Two parallel guard hoops over the antennas of an underwater vehicle must be kept 50 mm apart at their top. Each hoop is 6.35 mm plate with a 5.5 mm hole for an M5 x 16 screw. The crew catches the vehicle with a boat hook between the hoops, so this piece takes 1,250 N upwards, at worst in its middle. It is wetted by the sea and handled with bare hands. Twenty are made each year.

The hook makes this a short beam as well as a distance piece. A round bar gives the hook no edge to cut, and it is turned in one simple job.

Taken as freely supported, the middle sees 1,250 x 50 / 4 = 15,600 N mm. A solid 12 mm bar has a section modulus of 170 mm³, which gives 92 MPa. 6061-T6 yields at about 240 MPa. At 10 mm diameter the stress would be 159 MPa, with a thinner wall round the threads.

Each end has an M5 thread 12 mm deep. The screw reaches 9.65 mm into it after the plate, so it never bottoms, and the middle of the bar stays solid. The ends are faced square to set the 50 mm, with 0.5 mm chamfers. Hard anodising protects the piece from salt water and from the hook's rubbing.

The part in CadQuery (millimetres):

```python
"""Hoop spacer."""

import cadquery as cq

SADDLE_WIDTH = 50
SPACER_D = 12
THREAD = 5
THREAD_DEPTH = 12
TAP_DRILL = 4.2
PITCH = 0.8

depth = THREAD_DEPTH + 2 * PITCH

# M5 tapped hole with its drill point, entering at x = 0
tapped = (
    cq.Workplane("XY")
    .polyline([
        (0, 0),
        (0, THREAD / 2),
        (THREAD_DEPTH, THREAD / 2),
        (THREAD_DEPTH, TAP_DRILL / 2),
        (depth, TAP_DRILL / 2),
        (depth + 0.3 * TAP_DRILL, 0),
    ])
    .close()
    .revolve(360, (0, 0, 0), (1, 0, 0))
)

result = (
    cq.Workplane("YZ")
    .circle(SPACER_D / 2)
    .extrude(SADDLE_WIDTH)
    .faces("<X or >X")
    .edges()
    .chamfer(0.5)
    .cut(tapped)
    .cut(tapped.mirror("YZ", (SADDLE_WIDTH / 2, 0, 0)))
)
```
